- Holds a pool robot's lid shut; one thumb press opens it.
- Datum: its pivot axis, level and across the lid.
- Pivots in two lid slots, 4.3 mm wide, open below, centred 32 mm either side of the middle; washers close them.
- Catches under a fixed ledge 56 mm wide. The ledge's edge is 18.5 mm ahead of the axis and stands from 26 to 33 mm below it; its underside rises forward at 32°.
- The thumb reaches it through a lid opening from 10 to 27 mm ahead of the axis, 30 mm wide in front and 38 behind.
- A 5.5 mm coil spring bears down square to a line that rises rearward from the axis at 28°, 17 mm along it: 5 N at rest, 9 N pressed.
- Lid stops allow 8° of turn; the upper one meets the part 28 mm along the same line. The lower two meet it at rest, 10 mm below the axis, 24 to 28 mm ahead of it and 24 mm either side of the middle.
- Pool water, sun. 20,000 a year.

Button, hooks, tail and 4 mm trunnions are one acetal moulding, since acetal slides well in the lid's slots and keeps its spring. Plain acetal turns brittle in the sun, so the grade is a UV-stabilised copolymer, which also bears the pool's chlorine better than the homopolymer. Two slides in the mould form the sides with the trunnions.

The two hooks, each 6 mm wide, reach 3.2 mm under the ledge. Turning 8° moves them back about 4.6 mm, so they clear its edge by 1.4. Their upper faces follow the ledge's 32° rake, so a pull on the lid acts almost through the axis and hardly turns the latch; on level faces it would turn the hooks out.

The whole button lies 11 to 26 mm ahead of the axis, so a press anywhere on it turns the latch the right way. At its middle that takes about 9 × 17 / 18.5 = 8 N; at its rear edge about 14 N. The tail runs 34 mm back, far enough to carry the spring and meet the stop. The button is hollow, with walls of about 2.4 mm.

The part in CadQuery (millimetres):

```python
"""Latch, as it lies with the lid shut: x across, y to the rear, z up. Its pivot axis is at y = -126, z = 238.
Material: acetal copolymer (POM-C), UV-stabilised."""

import math
import cadquery as cq

WALL = 3
DRAFT, SEAT_DRAFT = 1, 0.7
PLAY = 0.3
SIDES = (-1, 1)
CATCH_Y = -144.5
CATCH_TOP = 212
CATCH_Z = 205
LATCH_Y = -126
LATCH_Z = 238
LATCH_X = 27
TRUNNION = 4
LATCH_WALL = 2.4
LATCH_FRONT = -156
LATCH_REST_Z = 228
BARB = 3.2
BARB_RAKE = 32
HOOK_W = 6
BUTTON = ((-152, 14, 244.5), (-137, 18, 250))  # y, half width and height at its front and back; all of it lies ahead of the trunnions
TAIL_RISE = 28
TAIL_FRONT = 14
TAIL_LONG = 34
SPRING_AT = 17
SPRING_D = 5.5
SPRING_WIRE = 0.6
TAIL = cq.Plane((0, LATCH_Y, LATCH_Z), (1, 0, 0), (0, -math.sin(math.radians(TAIL_RISE)), math.cos(math.radians(TAIL_RISE))))


def tan(degrees):
    return math.tan(math.radians(degrees))


def across(*points, x0=-200, x1=200):
    """A side view (y, z) drawn out along x."""
    return cq.Workplane("YZ", origin=(x0, 0, 0)).polyline(points).close().extrude(x1 - x0)


def pad(x0, x1, y0, y1, z0, z1, draft=DRAFT):
    """A rectangle at z0, which narrows by its draft toward z1."""
    less = abs(z1 - z0) * tan(draft)
    return (
        cq.Workplane("XY", origin=((x0 + x1) / 2, (y0 + y1) / 2, z0))
        .rect(x1 - x0, y1 - y0)
        .workplane(offset=z1 - z0)
        .rect(x1 - x0 - 2 * less, y1 - y0 - 2 * less)
        .loft(ruled=True)
    )


def under_catch(y):
    return CATCH_Z + (CATCH_Y - y) * tan(BARB_RAKE)


def button(gap, z0, z1):
    (y0, w0, _), (y1, w1, top) = BUTTON
    outlines = []
    for z in (z0, z1):
        out = gap + (top - z) * tan(DRAFT)
        corners = [(-w0 - out, y0 - out), (w0 + out, y0 - out), (w1 + out, y1 + out), (-w1 - out, y1 + out)]
        outline = cq.Sketch().polygon([*corners, corners[0]]).vertices().fillet(4 + out).reset()
        outlines.append(outline.moved(cq.Location((0, 0, z))))
    return cq.Workplane("XY").placeSketch(*outlines).loft(ruled=True)


def on_tail(along, above):
    """A point of the latch's tail, in the side view."""
    return TAIL.toWorldCoords((0, along, above)).toTuple()[1:]


def under_button(depth):
    (y0, _, z0), (y1, _, z1) = BUTTON
    rise = (z1 - z0) / (y1 - y0)
    return across((y0 - 5, z0 - 5 * rise - depth), (y1 + 5, z1 + 5 * rise - depth), (y1 + 5, 190), (y0 - 5, 190))


leg, tip, x0 = CATCH_Y + 0.4, CATCH_Y - BARB, LATCH_X - HOOK_W
barb_z, tip_z = under_catch(leg) - 0.4, under_catch(tip) - 0.4
apron = [(LATCH_FRONT, 222), (leg, CATCH_TOP + 2), (leg + 1.5, CATCH_TOP + 4), (LATCH_FRONT, 225)]
hook = [*apron[:2], (leg, barb_z), (tip, tip_z), (tip, tip_z - 1), (leg + 0.5, barb_z - 6), (leg + 3.4, barb_z - 6), (leg + 3.6, CATCH_TOP + 3), (LATCH_FRONT, 225.5)]
root_y, root_z = on_tail(-TAIL_FRONT, 0)
cheek = [(LATCH_FRONT, 224), (leg + 3.6, CATCH_TOP + 2), on_tail(-TAIL_FRONT, 0), on_tail(2 - TAIL_FRONT, -1.2), on_tail(3.5, -1.2), on_tail(3.5, 1.5), on_tail(0, 3.5), on_tail(-TAIL_FRONT, 4.5), (LATCH_FRONT + 8, LATCH_REST_Z), (LATCH_FRONT, LATCH_REST_Z)]
above_apron = across((LATCH_FRONT, 223), (leg, CATCH_TOP + 3), apron[2], (root_y - 3.4, root_z - 2), (root_y + 12, root_z - 2), (root_y + 12, 270), (LATCH_FRONT, 270))
hooks = across(*hook, x0=-LATCH_X, x1=LATCH_X).cut(pad(-x0 + 0.1, x0 - 0.1, -170, -130, 228, 195, -SEAT_DRAFT))
cheeks = across(*cheek, x0=-LATCH_X, x1=LATCH_X).cut(pad(WALL - LATCH_X, LATCH_X - WALL, -170, -110, CATCH_TOP, 250, -0.5))

scoop = cq.Workplane("XY", origin=(0, leg + 1, 200)).ellipse(x0 - 1, leg + 1 - BUTTON[0][0] - LATCH_WALL).extrude(40)
tail = (
    cq.Workplane(TAIL)
    .polyline([(s * x, y) for s in SIDES for x, y in ((LATCH_X - 1, -TAIL_FRONT), (LATCH_X - 1, 3.5), (18, 7), (15, 20), (7, TAIL_LONG))[::-s]])
    .close()
    .extrude(-LATCH_WALL)
)
slots = pad(8, 10.4, on_tail(8, 0)[0], on_tail(15, 0)[0], 235, 250, -DRAFT).mirror("YZ", union=True)
shield = button(0, 205, 262).intersect(under_button(0)).intersect(above_apron)
button_hollow = button(-LATCH_WALL, 190, 262).intersect(under_button(LATCH_WALL + 0.3))
ribs = (
    pad(3.8, 6, BUTTON[0][0] + 0.5, BUTTON[1][0] - 0.5, 250, 215, 0.5)
    .mirror("YZ", union=True)
    .intersect(under_button(1))
    .intersect(above_apron.translate((0, 0, 3)))
)
pilot_r = (SPRING_D - 2 * SPRING_WIRE - PLAY) / 2
spring_pilot = cq.Workplane(
    obj=cq.Solid.makeCone(pilot_r, pilot_r - 1.8 * tan(TAIL_RISE + 2), 1.8, cq.Vector(0, SPRING_AT, 0), cq.Vector(0, 0, 1)).moved(TAIL.location)
)
pivot = cq.Workplane("YZ", origin=(LATCH_X - 1, LATCH_Y, LATCH_Z))
trunnions = pivot.circle(TRUNNION / 2).extrude(9).union(pivot.circle(5.6 / 2).extrude(2.6)).mirror("YZ", union=True)

latch = (
    across(*apron, x0=-x0 - 1, x1=x0 + 1)
    .cut(scoop)
    .union(tail)
    .cut(slots)
    .union(shield)
    .union(hooks)
    .union(cheeks)
    .cut(button_hollow)
    .union(ribs)
    .union(spring_pilot)
    .union(trunnions)
)

result = latch
```
